The panel closes the front of a small sensor housing and hides the circuit board behind it. The housing's mouth is 49.4 x 19.8 mm with 1.4 mm corners, and from its centre two round sensor cans, 16 mm in diameter, stand through it at x = ±13. Supports behind and two latches in front, at the middle of the long sides, leave 1.75 mm between them; the latches reach 0.8 mm in from the mouth's edge, the panel is pressed in by hand, and 3,000 are used a year indoors.

A flat shape with two holes needs no mould, so it is laser cut from 1.5 mm black acrylic. That thickness leaves 0.25 mm of play between supports and latches.

The outline is 48.9 x 19.3 mm, 0.25 mm smaller than the mouth on every side. Pushed fully to one side, it still lies under the far latch by 0.3 mm. The holes are 16.5 mm, so the cans are not touched in the middle position.

The narrowest places are the 1.4 mm strips above and below each hole. The latches press between the cans instead, where 9.5 mm of material stands between the holes.

CAD program (FreeCAD, mm):

```python
"""Face panel."""

import FreeCAD as App
import Part
from FreeCAD import Vector

RANGER_ROOM = (49.4, 19.8, 1.4)  # at the mouth: length, height, corner
PANEL_T = 1.5
PANEL_PLAY = 0.25
TRANSDUCER_D = 16
TRANSDUCER_PITCH = 26
SIDES = (1, -1)  # toward +x, then toward -x


def pair(pitch, y=0):
    return [(side * pitch / 2, y) for side in SIDES]


length = RANGER_ROOM[0] - 2 * PANEL_PLAY
height = RANGER_ROOM[1] - 2 * PANEL_PLAY

panel = Part.makeBox(length, height, PANEL_T, Vector(-length / 2, -height / 2, 0))
corners = [
    e
    for e in panel.Edges
    if abs(e.Vertexes[0].Point.z - e.Vertexes[-1].Point.z) > PANEL_T / 2
]
panel = panel.makeFillet(RANGER_ROOM[2], corners)

for x, y in pair(TRANSDUCER_PITCH):
    panel = panel.cut(Part.makeCylinder(TRANSDUCER_D / 2 + PANEL_PLAY, PANEL_T, Vector(x, y, 0)))

result = panel
Part.show(result)
```
